A 9 kg counterweight housing stands on top of a 25.4 mm tube, and this part joins the two. Take the housing floor's underside as datum: the tube ends 30 mm below it and has a 5.1 mm cross hole 74 mm below; the floor is 6 mm thick and has a 21 mm centre bore and four 4.5 mm holes on a 14.5 mm radius, each 45° from the line of the cross hole, and two side braces bear 21 mm from the axis, 60 to 82 mm below the floor, held by an M5 bolt through that cross hole. The housing's centre lies 30 mm above the floor, it can lean 35° while accelerating at 4.5 m/s², it must not rattle on the tube, and cables rise through the middle.

The side load is 9 × 9.3 = 84 N, a small one, so the part is governed by play rather than stress. It is turned from 6061 bar, with flats, holes and slit added on the mill.

The tube enters a 25.45 mm bore for 80 mm and stops on a shoulder, which fixes the housing's height. The long seat resists rocking. A 1.6 mm slit in one side of the mouth, pinched by an M4 screw, takes up the clearance, and the M5 cross bolt stops the tube turning or pulling out.

The body is 46 mm across, with flats 42 mm apart for the braces. Above the tube it narrows to 38 mm, enough for the four M4 threads. A 4 mm high spigot centres the floor, and a 16 mm way lets the cables through.

The part in CadQuery (millimetres):

```python
"""Column socket, upright: z = 0 is its lower end, and the housing floor's underside is at z = 110.

The constants from 238 to 404 are heights over the centre of the gimbal that carries the tube, 348 below the floor.
"""

import cadquery as cq

SIDES = (1, -1)
PITCH = {2.5: 0.45, 3: 0.5, 4: 0.7, 5: 0.8, 6: 1, 8: 1.25, 12: 1.5}
CLEARANCE = {2.5: 2.9, 3: 3.4, 4: 4.5, 5: 5.5, 6: 6.6}
COUNTERBORE = {3: 6.2, 4: 7.5, 5: 9.2}
DRILL_POINT = 0.3  # length of a 118 degree point, in diameters
LEAD_IN = 0.5
SLIT = 1.6
COLUMN_FIT = 25.45
COLUMN_TOP = 318
SOCKET_BOTTOM, SOCKET_D, SOCKET_NECK, SOCKET_FLATS, SOCKET_BOLT = 238, 46, 38, 42, 274
SOCKET_PILOT, SOCKET_WAY, SOCKET_SCREW_R, SOCKET_CLAMP, SOCKET_SLIT_L = 21, 16, 14.5, (17.5, 247), 24
SAW_D = 63
TOP = 404
HOUSING_H = 56
FLOOR_AT = TOP - HOUSING_H


def tapped(size, depth):
    """A blind tapped hole, as a solid: its mouth at the origin, its way in along -z."""
    pitch = PITCH[size]
    d = size - pitch
    drilled = depth + 3 * pitch
    return (
        cq.Workplane("XZ")
        .polyline([
            (0, 0), (size / 2, 0), (size / 2, -depth), (d / 2, -depth),
            (d / 2, -drilled), (0, -drilled - DRILL_POINT * d),
        ])
        .close()
        .revolve(360, (0, 0, 0), (0, 1, 0))
        .val()
    )


SOCKET_L, SOCKET_SEAT, SOCKET_FLAT_FROM = FLOOR_AT - SOCKET_BOTTOM, COLUMN_TOP - SOCKET_BOTTOM, SOCKET_BOLT - SOCKET_BOTTOM - 8
PINCH_X, PINCH_Z = SOCKET_CLAMP[0], SOCKET_CLAMP[1] - SOCKET_BOTTOM
SAW_AT = (COLUMN_FIT / 2 + SAW_D / 2 - 6, SOCKET_SLIT_L - 16)  # the slitting saw's last place, x and z

# Body, neck and pilot
socket = (
    cq.Workplane("XY").circle(SOCKET_D / 2).extrude(SOCKET_SEAT + 2)
    .faces(">Z").chamfer(3)
    .faces("<Z").chamfer(1)
)
neck = cq.Workplane("XY").circle(SOCKET_NECK / 2).extrude(SOCKET_L).faces(">Z").chamfer(LEAD_IN)
pilot = cq.Workplane("XY").circle(SOCKET_PILOT / 2 - 0.03).extrude(SOCKET_L + 4).faces(">Z").chamfer(LEAD_IN)
socket = socket.union(neck).union(pilot)

# The column's bore and the way through above its seat
socket = (
    socket
    .cut(cq.Workplane("XY").circle(COLUMN_FIT / 2).extrude(SOCKET_SEAT))
    .cut(cq.Workplane("XY").circle(SOCKET_WAY / 2).extrude(SOCKET_L + 4))
)
socket = socket.faces("<Z").edges(cq.selectors.RadiusNthSelector(0)).chamfer(LEAD_IN)
socket = socket.faces(">Z").edges(cq.selectors.RadiusNthSelector(0)).chamfer(LEAD_IN)

# Flats
socket = socket.cut(
    cq.Workplane("XY", origin=(0, 0, SOCKET_FLAT_FROM))
    .pushPoints([(0, s * (SOCKET_FLATS + 10) / 2) for s in SIDES])
    .box(SOCKET_D, 10, SOCKET_L, centered=(True, True, False))
)

# Clamping slit
socket = socket.cut(
    cq.Workplane("XZ")
    .center(*SAW_AT)
    .moveTo(-SAW_D / 2, -SAW_D)
    .lineTo(-SAW_D / 2, 0)
    .threePointArc((0, SAW_D / 2), (SAW_D / 2, 0))
    .lineTo(SAW_D / 2, -SAW_D)
    .close()
    .extrude(SLIT / 2, both=True)
)

# Screws into the neck's top
screw_hole = tapped(4, 10)
socket = socket.cut(
    cq.Workplane("XY", origin=(0, 0, SOCKET_L))
    .polarArray(SOCKET_SCREW_R, 45, 360, 4)
    .eachpoint(lambda loc: screw_hole.moved(loc), useLocalCoordinates=True)
)

# Cross bolt
socket = socket.cut(
    cq.Workplane("XZ", origin=(0, SOCKET_FLATS / 2, SOCKET_BOLT - SOCKET_BOTTOM))
    .circle(5.1 / 2)
    .extrude(SOCKET_FLATS)
)

# Pinch screw: counterbore and clearance down to the slit, thread beyond it
pinch = cq.Workplane("XZ", origin=(PINCH_X, 19, PINCH_Z))
socket = (
    socket
    .cut(pinch.circle(COUNTERBORE[4] / 2).extrude(12))
    .cut(pinch.circle(CLEARANCE[4] / 2).extrude(19))
    .cut(cq.Workplane("XZ", origin=(PINCH_X, -SLIT / 2, PINCH_Z)).circle(4 / 2).extrude(17))
)

result = socket
```
